A joint's drive board needs a lid that drops on from above and draws heat from its transistors. From the end plate's top edge (81 mm outside, 78 inside), four M2 threaded posts on 73 mm, the first at 45° and the others 90° apart, end at −1.1 mm, and two opposite wall gaps, 24 mm wide and at ±90°, reach −6.5. Two power sockets, 13.4 × 5.1 mm, stand at 0.5 mm with mouths 31.9 mm from the axis, facing those gaps; four small sockets, 5, 8.25, 7 and 8.94 mm wide, with their tops at up to 4.75 mm open at −28, −10, 7 and 24°, about 40 mm out. The transistor row, 13 mm off the axis at 180°, is topped at 1.5 mm by a soft pad 37 × 6 × 2 mm; a motor plug and its socket beyond it, 18 mm wide and 17.8 to 29.8 mm out, reach 6.1 mm. A turning 7 mm tube with a cable inside ends at 4 mm on the axis, and a light window, 6.2 × 2.4 mm, is to be glued in over a lamp, 30.7 mm out at 0°. Indoor use, 1,500 a year.

Heat decides the material: 6061 carries it from the pad to the outside, where a plastic lid would hold it in. The cover is milled from solid, with rounded inside corners.

A rib comes down to the pad and squeezes it from 2 to 1.6 mm; a 1 mm rim keeps the pad in place. The wall is 1.5 mm, and thicker between the small ports. The roof is 1.3 mm over the tall sockets, thinning to about 0.7 mm beside the notches, and 0.8 mm over the motor plug, which keeps the top at 7.3 mm.

The small port windows are open at the bottom, so the cover drops over sockets that already stand at the wall. Each power socket gets a 20 mm wide notch with a 14 × 5.7 mm window in a 0.9 mm wall.

On the axis, a boss bored 8.2 mm clears the turning tube by 0.6 mm all round. The cable leaves through a rounded 7.6 mm mouth. Four short stubs centre the cover in the end plate.

The part in FreeCAD (millimetres):

```python
"""Cover. Its origin lies on the axis, level with the end plate's top edge, and +x is 0°. The levels (_Z) below count up from the joint's mounting face, 56 mm under that edge."""

import math
import FreeCAD as App
import Part
from FreeCAD import Vector

LEAD = 0.3  # lead-in chamfer
CLEAR = {2: 2.2, 2.5: 2.7, 3: 3.2}
END_PLAY = 0.1
PLATE_TOP_Z = 56
COVER_D = 81
ROOM_D = 78  # inside of plate and cover
POST_W = 4.8
CUTTER_R = 2.5
COVER_EDGE_Z, COVER_TOP_Z, COVER_FLAT_D = 61.8, 63.3, 69
COVER_SLOPE = (COVER_TOP_Z - COVER_EDGE_Z) / (COVER_D - COVER_FLAT_D) * 2
DISH_D, DISH_DEEP, MOUTH_D, MOUTH_ROUND = 23.5, 0.9, 7.6, 1.2  # the funnel of the cable way
GUIDE_D, GUIDE_BORE, GUIDE_TOP_Z = 10.4, 8.2, 60.5  # the boss stands clear round the hollow shaft's end
COVER_SCREWS, COVER_PCD, COVER_SCREW_ANGLE, SPOT_D, SPOT_Z = 4, 73, 45, 4.2, 62.2
NOTCH_W, NOTCH_Y, NOTCH_Z, FACET_Y = 20, 33.3, 52.3, 31
NOTCH_CORNER = 1.6
SKIRT_W = 23.8
SKIRT_Z = 49.6
SKIRT_ROUND = 1.5
NOTCH_WALL = 0.9
CEILING_Z, VAULT_Z, VAULT_D = 61.3, 62, 67.5
NICHE_Z, NICHE_L, NICHE_W = 62.5, 14, 23  # over the motor's plug
MULLION_X, MULLION_Z = 36, 57  # above the board the wall is thicker between the small ports
PORT_TOP_Z = 61.2
PROGRAM_TOP_Z = 60
PORTS = {"program": (-28, 7, 0.75, PROGRAM_TOP_Z), "can": (-10, 9.2, 0.4, PORT_TOP_Z), "serial": (7, 8.2, 0.4, PORT_TOP_Z), "usb": (24, 9.6, 0.75, PORT_TOP_Z)}  # angle, width, corner, top
LIGHT_X, LIGHT_L, LIGHT_W = 30.7, 6.4, 2.6
BOARD_Z = 54.9
BOARD_T = 1.6
BOARD_TOP_Z = BOARD_Z + BOARD_T
FET_X = -13
FET_H = 1
PAD_L, PAD_W, PAD_T, PAD_R, PAD_SQUEEZE, PAD_RIM, PAD_RIM_H = 37, 6, 2, 1.6, 0.4, 1, 1
PAD_SEAT_Z = BOARD_TOP_Z + FET_H + PAD_T - PAD_SQUEEZE
RIB_Z = PAD_SEAT_Z - PAD_RIM_H
SOCKET_H = 5.1
POWER_W = 13.4
POWER_PLAY, POWER_WINDOW_R = 0.3, 0.8


def polar(r, angle):
    return r * math.cos(math.radians(angle)), r * math.sin(math.radians(angle))


def circle_of(pcd, count, start=0):
    return [polar(pcd / 2, start + 360 * k / count) for k in range(count)]


COVER_AT = circle_of(COVER_PCD, COVER_SCREWS, COVER_SCREW_ANGLE)


def lead_ins(places, d, z, way):
    return [Part.makeCone(d / 2 + LEAD, d / 2 - LEAD, 2 * LEAD, Vector(x, y, z), Vector(0, 0, -way)) for x, y in places]


def holes(places, d, z0, z1):
    return [Part.makeCylinder(d / 2, z1 - z0, Vector(x, y, z0)) for x, y in places]


def disc(r, x=0, y=0):
    return Part.Face(Part.Wire(Part.makeCircle(r, Vector(x, y, 0))))


def rounded_rectangle(length, width, r, x=0, y=0):
    a, b = length / 2 - r, width / 2 - r
    centres = [(x + a, y + b), (x - a, y + b), (x - a, y - b), (x + a, y - b)]
    arcs = [Part.makeCircle(r, Vector(cx, cy, 0), Vector(0, 0, 1), 90 * k, 90 * k + 90) for k, (cx, cy) in enumerate(centres)]
    edges = []
    for k, arc in enumerate(arcs):
        edges += [Part.makeLine(arcs[k - 1].Vertexes[-1].Point, arc.Vertexes[0].Point), arc]
    return Part.Face(Part.Wire(edges))


def prism(face, z0, z1):
    return face.translated(Vector(0, 0, z0)).extrude(Vector(0, 0, z1 - z0))


def skirt_band(above):
    """The power notch's skirt from the side: round below, and blended into the seam between plate and cover."""
    half, foot, seam = SKIRT_W / 2, level(SKIRT_Z), 0
    outline = [(-COVER_D, seam), (-half, seam), (-half, foot), (half, foot), (half, seam), (COVER_D, seam), (COVER_D, above), (-COVER_D, above), (-COVER_D, seam)]
    face = Part.Face(Part.makePolygon([Vector(x, -COVER_D, z) for x, z in outline]))
    skirt = face.extrude(Vector(0, 2 * COVER_D, 0))
    corners = [e for e in skirt.Edges if abs(abs(e.CenterOfMass.x) - half) < 1e-3 and abs(e.CenterOfMass.y) < 1e-3]
    return skirt.makeFillet(SKIRT_ROUND, corners)


def cover_room(z0, z1, front=ROOM_D):
    """Inside of the cover, round the backs of the two notches and the four screw bosses."""
    # the area that the cutter's centre can reach, widened by the cutter's radius
    notch_y = NOTCH_Y - NOTCH_WALL + COVER_D / 4
    blocked = [rounded_rectangle(SKIRT_W + 2 * CUTTER_R, COVER_D / 2 + 2 * CUTTER_R, 2 * CUTTER_R, 0, side * notch_y) for side in (-1, 1)]
    blocked += [disc(POST_W / 2 + CUTTER_R, x, y) for x, y in COVER_AT]
    blocked.append(Part.makePlane(ROOM_D, ROOM_D, Vector(front - CUTTER_R, -ROOM_D / 2, 0)))
    reach = disc(ROOM_D / 2 - CUTTER_R).cut(blocked).Faces[0]
    return prism(reach.makeOffset2D(CUTTER_R), z0, z1)


def cover_vault(z0, z1):
    """The ceiling stands higher over the tall sockets, and keeps its thickness under the dish."""
    y = NOTCH_Y - NOTCH_WALL
    vault = Part.makeCylinder(VAULT_D / 2, z1 - z0, Vector(0, 0, z0))
    vault = vault.common(Part.makeBox(COVER_D, 2 * y, z1 - z0, Vector(-COVER_D / 2, -y, z0)))
    corners = [e for e in vault.Edges if e.BoundBox.ZLength > 0.1 and abs(abs(e.CenterOfMass.y) - y) < 1e-3]
    return vault.makeFillet(CUTTER_R, corners).cut(vault_island(z0, z1))


def blend_pad(shape, r):
    """Rounds the inner corners where the pad's rim meets what stands beside it."""
    x = FET_X + PAD_W / 2 + PAD_RIM
    corners = [e for e in shape.Edges if e.BoundBox.ZLength > 0.1 and abs(e.CenterOfMass.x - x) < 1e-3 and abs(e.CenterOfMass.y) < DISH_D / 2]
    return shape.makeFillet(r, corners)


def vault_island(z0, z1):
    island = prism(disc(DISH_D / 2 + PAD_RIM), z0, z1)
    island = island.fuse(prism(pad_outline(PAD_RIM, FET_X), z0, z1)).removeSplitter()
    return blend_pad(island, CUTTER_R)


def cover_rib(z0, z1):
    """The rib that takes the transistors' heat, and the boss round the cable way."""
    r = GUIDE_D / 2
    boss = Part.Face(Part.Wire([
        Part.makeLine(Vector(FET_X, -r, 0), Vector(0, -r, 0)),
        Part.Arc(Vector(0, -r, 0), Vector(r, 0, 0), Vector(0, r, 0)).toShape(),
        Part.makeLine(Vector(0, r, 0), Vector(FET_X, r, 0)),
        Part.makeLine(Vector(FET_X, r, 0), Vector(FET_X, -r, 0)),
    ]))
    rib = prism(boss, z0, z1).fuse(prism(pad_outline(PAD_RIM, FET_X), z0, z1)).removeSplitter()
    return blend_pad(rib, 2 * CUTTER_R)


def cover_niche(z0, z1):
    x = FET_X - PAD_W / 2 - PAD_RIM - NICHE_L / 2
    return prism(rounded_rectangle(NICHE_L, NICHE_W, CUTTER_R, x), z0, z1)


def pad_outline(more=0, x=0):
    return rounded_rectangle(PAD_W + 2 * more, PAD_L + 2 * more, PAD_R + more, x)


def notch_outline(side):
    return rounded_rectangle(NOTCH_W, NOTCH_W / 2 + 2, NOTCH_CORNER, 0, side * (NOTCH_Y + NOTCH_W / 4 + 1))


def upright_slot(x, length, width):
    r, y = width / 2, (length - width) / 2
    return Part.Face(Part.Wire([
        Part.makeLine(Vector(x + r, -y, 0), Vector(x + r, y, 0)),
        Part.Arc(Vector(x + r, y, 0), Vector(x, y + r, 0), Vector(x - r, y, 0)).toShape(),
        Part.makeLine(Vector(x - r, y, 0), Vector(x - r, -y, 0)),
        Part.Arc(Vector(x - r, -y, 0), Vector(x, -y - r, 0), Vector(x + r, -y, 0)).toShape(),
    ]))


level = lambda z: z - PLATE_TOP_Z
top, foot = level(COVER_TOP_Z), level(SKIRT_Z)

section = [(MOUTH_D / 2, foot), (COVER_D / 2, foot), (COVER_D / 2, level(COVER_EDGE_Z)), (COVER_FLAT_D / 2, top), (DISH_D / 2, top), (MOUTH_D / 2, top - DISH_DEEP), (MOUTH_D / 2, foot)]
cover = Part.Face(Part.makePolygon([Vector(x, 0, z) for x, z in section])).revolve(Vector(0, 0, 0), Vector(0, 0, 1), 360)
cover = cover.makeFillet(MOUTH_ROUND, [e for e in cover.Edges if abs(e.CenterOfMass.z - (top - DISH_DEEP)) < 1e-3])
cover = cover.common(skirt_band(COVER_D))

# these stubs centre the cover in the plate
cover = cover.multiFuse(holes(COVER_AT, POST_W, level(BOARD_Z), 0)).removeSplitter()

room = cover_room(foot, level(MULLION_Z)).multiFuse([
    cover_room(level(MULLION_Z), level(CEILING_Z), MULLION_X),
    cover_vault(level(CEILING_Z), level(VAULT_Z)),
    cover_niche(level(VAULT_Z), level(NICHE_Z)),
])
room = room.cut(cover_rib(level(RIB_Z), level(CEILING_Z)))
cover = cover.cut(room)

cover = cover.cut(holes([(0, 0)], GUIDE_BORE, level(RIB_Z), level(GUIDE_TOP_Z)))
cover = cover.cut(lead_ins([(0, 0)], GUIDE_BORE, level(RIB_Z), -1))
cover = cover.cut(prism(pad_outline(END_PLAY, FET_X), level(RIB_Z), level(RIB_Z) + PAD_RIM_H))

for side in (-1, 1):
    # the bevel runs straight along each notch
    bevel = [(FACET_Y, top), (COVER_D, top), (COVER_D, top - COVER_SLOPE * (COVER_D - FACET_Y)), (FACET_Y, top)]
    bevel = Part.Face(Part.makePolygon([Vector(-COVER_D, side * y, z) for y, z in bevel]))
    cover = cover.cut(bevel.extrude(Vector(2 * COVER_D, 0, 0)))
    cover = cover.cut(prism(notch_outline(side), level(NOTCH_Z), top))
    width, height = POWER_W + 2 * POWER_PLAY, SOCKET_H + 2 * POWER_PLAY
    y = side * (NOTCH_Y - NOTCH_WALL / 2) - NOTCH_WALL / 2
    window = Part.makeBox(width, NOTCH_WALL, height, Vector(-width / 2, y, level(BOARD_TOP_Z + SOCKET_H / 2) - height / 2))
    window = window.makeFillet(POWER_WINDOW_R, [e for e in window.Edges if e.BoundBox.YLength > NOTCH_WALL / 2])
    cover = cover.cut(window)

for angle, width, corner, lintel in PORTS.values():
    height = level(lintel)
    window = Part.makeBox(COVER_D / 4, width, height, Vector(VAULT_D / 2, -width / 2, 0))
    window = window.makeFillet(corner, [e for e in window.Edges if e.BoundBox.XLength > 1 and e.CenterOfMass.z > height / 2])
    cover = cover.cut(window.rotated(Vector(0, 0, 0), Vector(0, 0, 1), angle))

cover = cover.cut(prism(upright_slot(LIGHT_X, LIGHT_L, LIGHT_W), 0, top))
cover = cover.cut(holes(COVER_AT, CLEAR[2], foot, top))
cover = cover.cut(holes(COVER_AT, SPOT_D, level(SPOT_Z), top))

result = cover.removeSplitter()
Part.show(result)
```
